The water monitor of a firefighting robot ends in a stainless elbow of 76.1 × 2.9 mm, and this piece joins the nozzle to it. Taking the elbow's end as datum, the nozzle body begins at 26 mm with a 2 1/2 inch NH female thread (77.9 mm, pitch 3.387 mm). It seals on a flat 3 mm rubber ring, 63 mm inside and 77.5 mm outside, which the piece must press from 50 mm. The waterway narrows to 65 mm here. The joint holds 16 bar, the jet's 1.5 kN reaction and constant wet. Yearly need: 40.

Welding to a 304 elbow asks for the same steel, and a pipe end with a thread is a plain turning job.

The weld end copies the elbow, 76.1 mm outside and 70.3 mm inside, so the butt weld meets equal walls. Inside, the bore tapers to 65 mm over the first 10 mm, without a step in the flow. Outside, a cone leads up to an 88 mm collar that ends at 24 mm. The nozzle starts at 26 mm, so 2 mm stay open and the nozzle tightens on its rubber ring, not on the collar.

The thread has a 5 mm relief, 73.2 mm across, which leaves 4.1 mm of wall. If 16 bar acted on the whole 77.5 mm ring, 7.5 kN would pull on 890 mm² there, or 8.5 MPa. The end face at 50 mm is square and flat, as the seal.

The part in CadQuery (millimetres):

```python
"""Outlet nipple."""

import cadquery as cq

PIPE_D = 76.1
PIPE_WALL = 2.9
WATERWAY = 65
PIPE_BORE = PIPE_D - 2 * PIPE_WALL
NH_THREAD, NH_PITCH, OUTLET_NECK, OUTLET_L = 77.9, 3.387, 24, 50  # 2 1/2 inch NH, NFPA 1963


def turned(profile):
    """Revolves (diameter, z) about z."""
    points = [(d / 2, z) for d, z in profile]
    return cq.Workplane("XZ").polyline(points).close().revolve(360, (0, 0), (0, 1))


def male_thread(d, pitch, z0, z1):
    """The outline of a thread from its relief at the shoulder z0 to its chamfered tip z1."""
    root = round(d - 1.4 * pitch, 1)
    return [(root, z0), (root, z0 + 5), (d, z0 + 5), (d, z1 - (d - root) / 2), (root, z1)]


result = turned([
    (PIPE_BORE, 0),
    (PIPE_D, 0),
    (PIPE_D, 14),
    (88, 20),
    (88, OUTLET_NECK),
    *male_thread(NH_THREAD, NH_PITCH, OUTLET_NECK, OUTLET_L),
    (WATERWAY, OUTLET_L),
    (WATERWAY, 10),
])
```
